- Carries the wrist of a palletizing arm; 120 a year, splashed in use.
- Datum: where the wrist's first axis crosses the forearm's roll axis at 90°.
- Roll joint: a torque-sensor rim of 142 mm sits 536 mm back from the datum, with eight M5 on a 130 mm circle and a 4 mm dowel. The elbow's face is at 572 mm; leave 3 mm for a lip seal, which runs on the forearm's end. The joint's fixed reducer flange, 142 mm across, stands 11 mm out of the elbow's face.
- Wrist joint: a reducer with a 90 mm body and 110 mm flange seats 98 mm to the side of the roll axis, with eight M4 on 101 mm and a 3 mm dowel. Its motor reaches 120 mm back from there.
- The roll joint's centre screws are tightened from inside, before the wrist drive goes in.
- Bending at the sensor: 630 N m at peak.
- A cable harness runs through. It needs two M4 threads, 14 mm apart, for a support, and one M5 for earth.

Both ends need accurate bores, but the long hollow between them doesn't. I cast it in A356 in sand with a core, and machine the two joints and one cover face.

The tube narrows from 162 mm at the roll joint to about 140 mm, then swells round the wrist drive. With a 6 mm wall the root sees 630 N m / (π x 78² x 6 mm³) = 5.5 MPa, so there is no reason for more metal.

The oval opening, 186 x 144 mm, is on the outside of the bend and faces 50° away from the roll axis. A long key can pass through it straight down the tube to the centre screws. Two ledges in its edge carry the threads for the harness support and the earth lug.

The wrist seat's bore centres the reducer. Its dowel runs in a radial slot, so the two can't fight each other.

The model, in CadQuery:

```python
"""Forearm. The origin lies on the roll axis, 750 mm back from the datum; x runs to the datum, and y toward the wrist joint's seat."""

import math
import cadquery as cq

FOREARM = 750
J4_SEAT = 178
J5_SEAT = 98
SEAM = 3  # gap between two links, closed by the lip seal


class Drive:
    """One size of joint. z = 0 is the seat of the reducer's flange; the output looks up and the motor hangs below."""

    def __init__(self, flange_d, circle, screw, dowel, body_d, out_z, sensor_t, ring_t, thread):
        self.flange_d = flange_d
        self.circle = circle  # of the flange's screws, and of those in the torque sensor's rim
        self.screw = screw  # thread, length, count
        self.dowel = dowel
        self.body_d = body_d
        self.ring_t = ring_t  # of the cast ring that the screws go into
        self.thread = thread  # depth of their threads
        self.out_z = out_z
        self.sensor_top = out_z + sensor_t


DOWEL_PLAY, DOWEL_FLOAT = 0.03, 1  # a joint's dowel in its radial slot: across it and along it
DRIVE_85 = Drive(flange_d=142, circle=130, screw=(5, 20, 8), dowel=4, body_d=115, out_z=26, sensor_t=10, ring_t=19, thread=12)  # J4, the roll joint
DRIVE_70 = Drive(flange_d=110, circle=101, screw=(4, 16, 8), dowel=3, body_d=90, out_z=22, sensor_t=9, ring_t=15, thread=9)  # J5, the wrist joint

# A hollow casting, drawn with its bends in XY. Rows: x, y of the inner edge; x, y of the outer edge; half the height.
ROWS = ((175, 81, 175, -81, 81), (230, 81, 230, -81, 81), (320, 76, 320, -76, 76), (430, 71, 435, -72, 71), (530, 68, 560, -72, 70), (600, 67, 665, -80, 76),
        (645, 67, 735, -94, 83), (668, 69, 800, -92, 86), (678, 77, 836, -36, 83), (682, 86, 827, 25, 74), (682, 95, 818, 68, 68), (682, 104, 818, 104, 68))
WALL = 6
J4_RADIUS, J5_RADIUS = 81, 68  # of the skin at each mouth
J4_FRAME = cq.Plane((J4_SEAT, 0, 0), (0, 0, 1), (1, 0, 0))
J5_FRAME = cq.Plane((FOREARM, J5_SEAT, 0), (0, 0, 1), (0, 1, 0))

# A cover's plane, which looks out of the bend at an angle, and the oval opening in it.
ANGLE, OUT, MIDDLE = math.radians(310), 2, -16
LONG, WIDE = 93, 72  # half axes of the opening
OUTWARD = cq.Vector(math.cos(ANGLE), math.sin(ANGLE), 0)
ALONG = cq.Vector(0, 0, 1).cross(OUTWARD)
HATCH = cq.Plane(cq.Vector(FOREARM, 0, 0) + OUTWARD * OUT + ALONG * MIDDLE, ALONG, OUTWARD)

RIM_T, EAR_R = 12, 8  # flange round a cover's opening
CORNER_R = 4  # where the oval meets an ear or a ledge
LEDGE_OUT, LEDGE_SCREW, EARTH_LEDGE, STAY_LEDGE = 17, 8, 18, 30  # from the opening's edge to a ledge's end and to its screws; the ledges' widths
STAY_SCREWS = 14
EARS = [(x * round(LONG * 0.7), y * round(WIDE * 0.7)) for x in (-1, 1) for y in (-1, 1)]
PITCH = {4: 0.7, 5: 0.8}
CORE = {4: 3.3, 5: 4.2}


def revolved(frame, *profile):
    """A body of revolution about the frame's z, from (radius, z) corners."""
    body = cq.Workplane("XZ").polyline(profile).close().revolve(360, (0, 0), (0, 1))
    return body.val().moved(cq.Location(frame))


def tapped(places, m, depth):
    """Blind threads downward at the given places; the drill goes two pitches deeper."""
    drill = places.circle(CORE[m] / 2).extrude(-depth - 2 * PITCH[m], combine=False)
    return places.circle(m / 2).extrude(-depth, combine=False).union(drill)


def reamed(places, d, depth):
    """A blind dowel hole downward at the given place; the drill goes deeper than the reamer."""
    drill = places.circle(d / 2 - 0.1).extrude(-depth - 1, combine=False)
    return places.circle(d / 2).extrude(-depth, combine=False).union(drill)


def dowel_angle(count):
    """A dowel stands half way between two screws."""
    return 180 + 180 / count


def dowel_grip(drive):
    """How far a joint's dowels reach into each of their two pieces."""
    return {4: 6, 3: 5}[drive.dowel]


def dowel_slot(places, dowel, depth):
    """A radial slot downward at the given place. The pilot centres the joint; its dowel only clocks it."""
    wide = dowel + DOWEL_PLAY
    return places.slot2D(DOWEL_FLOAT + wide, wide).extrude(-depth, combine=False)


def stations(rows, wall):
    """Sections along the smooth curve that the rows steer, moved in by the wall: inner edge, outer edge, half height."""
    rows = [[2 * a - b for a, b in zip(rows[0], rows[1])], *rows, [2 * a - b for a, b in zip(rows[-1], rows[-2])]]
    out = []
    for k, t in [(k, i / 3) for k in range(len(rows) - 3) for i in range(3)] + [(len(rows) - 4, 1)]:
        mix = ((1 - t) ** 3 / 6, (3 * t**3 - 6 * t**2 + 4) / 6, (-3 * t**3 + 3 * t**2 + 3 * t + 1) / 6, t**3 / 6)
        rate = (-((1 - t) ** 2) / 2, 1.5 * t**2 - 2 * t, -1.5 * t**2 + t + 0.5, t**2 / 2)
        at, way = ([sum(w * row[i] for w, row in zip(weights, rows[k : k + 4])) for i in range(5)] for weights in (mix, rate))
        inner = cq.Vector(at[0], at[1], 0) + cq.Vector(way[1], -way[0], 0).normalized() * wall
        outer = cq.Vector(at[2], at[3], 0) - cq.Vector(way[3], -way[2], 0).normalized() * wall
        out.append((inner, outer, at[4] - wall))
    return out


def skin(wall=0):
    """The link's outer body, or what lies a wall further in: one loft through ovals."""
    sections = []
    for inner, outer, high in stations(ROWS, wall):
        halves = []
        for side, step in ((1, 1), (-1, 2)):
            across, up = (inner - outer) * (side / 2), cq.Vector(0, 0, high * side)
            points = [(inner + outer) * 0.5 + across * math.cos(k * math.pi / 8) + up * math.sin(k * math.pi / 8) for k in range(9)]
            tangents = [up * (math.pi / 8 / step), up * (-math.pi / 8 / step)]
            halves.append(cq.Edge.makeSpline(points, tangents=tangents, parameters=[k * step for k in range(9)], scale=False))
        sections.append(cq.Wire.assembleEdges(halves))
    return cq.Workplane(obj=cq.Solid.makeLoft(sections))


def beyond(start=0, deep=200):
    """All of the bend that lies outside the cover's plane."""
    return cq.Workplane(HATCH).workplane(offset=start).rect(2 * LONG + 160, 2 * WIDE + 160).extrude(deep)


def oval(angle, inset=0):
    """A point on the opening's ellipse, or square inward from it."""
    c, s = math.cos(math.radians(angle)), math.sin(math.radians(angle))
    steep = math.hypot(c / LONG, s / WIDE)
    return LONG * c - inset * c / LONG / steep, WIDE * s - inset * s / WIDE / steep


def corner(gap, clear, inside):
    """The angle on the ellipse at which a corner's arc just touches an ear or a ledge, and the arc's centre."""
    for _ in range(60):
        middle = (clear + inside) / 2
        if gap(*oval(middle, CORNER_R)) > 0:
            clear = middle
        else:
            inside = middle
    return clear, oval(clear, CORNER_R)


def past_ear(outline, start, middle, ear):
    """Draws the opening's edge on along the ellipse and round an ear."""

    def gap(x, y):
        return math.dist((x, y), ear) - EAR_R - CORNER_R

    def touch(centre):
        return tuple(e + (c - e) * EAR_R / (EAR_R + CORNER_R) for e, c in zip(ear, centre))

    first, centre_1 = corner(gap, middle - 20, middle)
    last, centre_2 = corner(gap, middle + 20, middle)
    outline = (
        outline.ellipseArc(LONG, WIDE, start, first)
        .tangentArcPoint(touch(centre_1), relative=False)
        .tangentArcPoint(touch(centre_2), relative=False)
        .tangentArcPoint(oval(last), relative=False)
    )
    return outline, last


def past_ledge(outline, start, middle, wide, side):
    """Draws the opening's edge on along the ellipse and round a ledge."""

    def gap(x, y):
        return abs(x) - wide / 2 - CORNER_R

    first, centre_1 = corner(gap, middle - 20, middle)
    last, centre_2 = corner(gap, middle + 20, middle)
    x, end = side * wide / 2, side * (WIDE - LEDGE_OUT)
    outline = (
        outline.ellipseArc(LONG, WIDE, start, first)
        .tangentArcPoint((x, centre_1[1]), relative=False)
        .lineTo(x, end + side * EAR_R)
        .tangentArcPoint((x - side * EAR_R, end), relative=False)
        .lineTo(side * EAR_R - x, end)
        .tangentArcPoint((-x, end + side * EAR_R), relative=False)
        .lineTo(-x, centre_2[1])
        .tangentArcPoint(oval(last), relative=False)
    )
    return outline, last


def opening(plane):
    """The oval under the cover, less the four ears for its screws and the two ledges."""
    outline, angle = past_ear(plane.moveTo(LONG, 0), 0, 45, EARS[3])
    outline, angle = past_ledge(outline, angle, 90, EARTH_LEDGE, 1)
    outline, angle = past_ear(outline, angle, 135, EARS[1])
    outline, angle = past_ear(outline, angle, 225, EARS[0])
    outline, angle = past_ledge(outline, angle, 270, STAY_LEDGE, -1)
    outline, angle = past_ear(outline, angle, 315, EARS[2])
    return outline.ellipseArc(LONG, WIDE, angle, 360).close()


def mouth_block(frame, radius, z0, z1):
    """The metal that is cast round a mouth, inside the skin."""
    return cq.Workplane(frame).workplane(offset=z0).circle(radius + 6).extrude(z1 - z0)


def room():
    """The hollow that the core leaves, without its ways out."""
    hollow = (
        skin(WALL)
        .cut(mouth_block(J4_FRAME, J4_RADIUS, -9, DRIVE_85.sensor_top + DRIVE_85.ring_t))
        .cut(mouth_block(J5_FRAME, J5_RADIUS, -DRIVE_70.ring_t, 12))
        .cut(beyond(-RIM_T))
    )
    return max(hollow.solids().vals(), key=lambda s: s.Volume())


body = skin().cut(room())

# the cover's opening, with a ledge for the link's earth screw and another, across from it, for the harness's stay
shaft = opening(cq.Workplane(HATCH).workplane(offset=-RIM_T - 0.5)).extrude(RIM_T + 1.5)
stay_screws = [(x, LEDGE_SCREW - WIDE) for x in (-STAY_SCREWS / 2, STAY_SCREWS / 2)]
body = (
    body.cut(beyond())
    .cut(shaft)
    .cut(tapped(cq.Workplane(HATCH).pushPoints(EARS + stay_screws), 4, 8.5))
    .cut(tapped(cq.Workplane(HATCH).pushPoints([(0, WIDE - LEDGE_SCREW)]), 5, 8.5))
)

# the roll joint's mouth: a skirt over the reducer's output
d = DRIVE_85
out, skirt, far = J4_RADIUS + 12, d.flange_d / 2 + 1, d.sensor_top + d.ring_t + 0.5
bore = revolved(
    J4_FRAME,
    (0, SEAM - 15),
    (out, SEAM - 15),
    (out, SEAM),
    (skirt + 0.5, SEAM),
    (skirt, SEAM + 0.5),
    (skirt, d.out_z + 2),
    (d.flange_d / 2, d.out_z + 3),
    (d.flange_d / 2, d.sensor_top),
    (d.body_d / 2, d.sensor_top),
    (d.body_d / 2, far),
    (0, far),
)
face = cq.Plane((J4_SEAT + d.sensor_top, 0, 0), (0, 0, 1), (-1, 0, 0))
screws = cq.Workplane(face).polarArray(d.circle / 2, 0, 360, d.screw[2])
dowel = cq.Workplane(face).polarArray(d.circle / 2, -dowel_angle(d.screw[2]), 360, 1)
body = body.cut(bore).cut(tapped(screws, d.screw[0], d.thread)).cut(reamed(dowel, d.dowel, dowel_grip(d) + 0.5))

# the wrist joint's mouth: it seats the reducer
d = DRIVE_70
out, far = J5_RADIUS + 12, -d.ring_t - 0.5
bore = revolved(
    J5_FRAME,
    (0, 15),
    (out, 15),
    (out, 0),
    (d.body_d / 2 + 1, 0),
    (d.body_d / 2, -1),
    (d.body_d / 2, far),
    (0, far),
)
screws = cq.Workplane(J5_FRAME).polarArray(d.circle / 2, 0, 360, d.screw[2])
dowel = cq.Workplane(J5_FRAME).polarArray(d.circle / 2, dowel_angle(d.screw[2]), 360, 1)
body = body.cut(bore).cut(tapped(screws, d.screw[0], d.thread)).cut(dowel_slot(dowel, d.dowel, dowel_grip(d) + 0.5))

result = body
```
